Cover the gears of a small wheel drive, keep grease in and dust out. Datum: output axis at x=y=0, z from the glass, mm.

The gear case ends in a flat deck at z=32. It offers 2.2 mm screws at (11.5,19.5), (16,-16) and (-27,14.8), and two pegs, 1.9 across and 1.8 high, at (6,21.5) and (19.8,-11). Its own wall closes the motor's side from y=-19 to -17, up to z=42. On that wall's inner face stand the heads of two motor screws, 5 across and 2.1 high, at x=-28 and -12, z=35. Inside turn a worm wheel, 35.4 across, top z=37.5, with a 7 mm hub up to z=37.9, and a worm along y at x=-20, z=35, 8.4 across, ending at y=5. The worm may lift the wheel with 8 N. The output shaft ends in a 4 mm pin that reaches z=40.2 and wants steadying. A cover lies above at z=42.4. Two per robot make 120,000 a year.

I follow the two gears with two joined chambers, a round one over the worm wheel and a square one along the worm. The outer radius is 19.8 mm and the walls are 1.5 mm, which leaves about 0.5 mm round the wheel. The roof is 1.6 mm thick with its top at z = 42, just under the cover above.

A boss hangs from the roof, 8 mm across, and ends at z = 38.2. It stops the wheel's hub after 0.3 mm of lift. Its blind bore of 4.2 mm takes the shaft's pin and steadies it. A small chamfer at the mouth helps the pin in.

That bore has to sit on the shaft's axis, so two lugs with 2.1 mm holes drop over the case's pegs before the three screws go in. The lugs are 1.8 mm thick.

The motor's side stays open, since the case closes it. The cut for the case's wall thins the round chamber's wall to 0.4 mm along one upright edge, at x = -8. Nothing loads it there, and the strip beyond, 1 mm wide, also fills from the roof. Glass-filled nylon, injection moulded, is stiff and stands the grease and the rubbing hub.

CAD program (build123d, mm):

```python
"""Gear lid."""

import math
from build123d import *

WALL = 1.8
DRAFT = 0.75
PLAY = 0.1
BIG = (2.9, 9.5, 5.5, 2.4, 2.3, 6, 3.2)
SMALL = (2.2, 6.5, 4.2, 1.8, 1.75, 4.6, 2.4)
SHAFT_PIN = 4
WORM_X, WORM_Z, WORM_WHEEL_W = 20, 35, 5
MOTOR_Y = -19
CASE_Z = 32
CASE_R = 19.8
CASE_HALF = 12.5
CASE_END_Y = 11.5
CASE_WALL = 1.6
LID_Z = 42
MOTOR_WALL = 2
LID_SCREWS = [(11.5, 19.5), (16, -16), (-27, 14.8)]
LID_PEGS, PEG_D = [(6, 21.5), (19.8, -11)], 2
CUT = Mode.SUBTRACT
APART = Mode.PRIVATE
FAR = 120  # beyond any face


def slab(sketch, start, end, draft=DRAFT, mode=Mode.ADD):
    """Extrudes a sketch from one level to another; it narrows on the way by the draft."""
    solids = [Solid.extrude_taper(f, (0, 0, abs(end - start)), draft) if draft else Solid.extrude(f, (0, 0, abs(end - start))) for f in sketch.faces()]
    return add([Pos(0, 0, start) * (s if end > start else s.mirror(Plane.XY)) for s in solids], mode=mode)


def posts(places, d, tip, root, draft=DRAFT, mode=Mode.ADD):
    """Bosses, or the cores of holes: d across at the tip, wider by the draft toward the root."""
    long = abs(root - tip)
    planes = [Plane((x, y, tip), x_dir=(1, 0, 0), z_dir=(0, 0, root - tip)) for x, y in places]
    wide = d / 2 + long * math.tan(math.radians(draft))
    return add([Solid.make_cone(d / 2, wide, long, p) if draft else Solid.make_cylinder(d / 2, long, p) for p in planes], mode=mode)


def chambers(grow=0.0):
    """Outlines of the gear case's two chambers: round over the worm wheel, square along the worm."""
    with BuildSketch() as wheel_room:
        Circle(CASE_R + grow)
    with BuildSketch() as worm_room:
        with Locations((-WORM_X, (MOTOR_Y + CASE_END_Y + grow) / 2)):
            RectangleRounded(2 * (CASE_HALF + grow), CASE_END_Y + grow - MOTOR_Y, 1)
    return wheel_room.sketch, worm_room.sketch


def case_plan(grow=0.0):
    with BuildSketch() as plan:
        add(chambers(grow))
    return plan.sketch


def ears(places, width):
    """Lugs from the chamber's wall out to each place."""
    with BuildSketch() as plan:
        for x, y in places:
            foot = case_plan(-1).faces()[0].outer_wire().closest_points((x, y, 0))[0]
            SlotCenterPoint(((x + foot.X) / 2, (y + foot.Y) / 2), (x, y), width)
    return plan.sketch


roof, thrust = LID_Z - CASE_WALL, WORM_Z + WORM_WHEEL_W / 2 + 0.7
with BuildPart() as lid:
    for chamber in chambers():
        slab(chamber, CASE_Z, LID_Z)
    with BuildSketch(mode=APART) as lugs:
        add(ears(LID_SCREWS, BIG[5] + 1))
        add(ears(LID_PEGS, PEG_D + 3))
    slab(lugs.sketch, CASE_Z, CASE_Z + WALL, 0)
    for chamber in chambers(0.1 - CASE_WALL):
        slab(chamber, CASE_Z, roof, mode=CUT)
    # the case's motor wall closes this end
    with Locations((-WORM_X - 1, MOTOR_Y + MOTOR_WALL + PLAY, WORM_Z)):
        Box(2 * CASE_HALF + 1, 10, FAR, align=(Align.CENTER, Align.MAX, Align.CENTER), mode=CUT)
    # the boss steadies the output shaft's pin and holds the worm wheel down
    posts([(0, 0)], SHAFT_PIN + 4, thrust, roof)
    posts([(0, 0)], SHAFT_PIN + 0.2, thrust, roof + 0.3, 0, CUT)
    posts([(0, 0)], SHAFT_PIN + 0.2, thrust + 0.3, thrust, 45, CUT)
    posts(LID_SCREWS, SMALL[6], CASE_Z, CASE_Z + WALL, 0, CUT)
    posts(LID_PEGS, PEG_D + PLAY, CASE_Z, CASE_Z + WALL, 0, CUT)

result = lid.part
```
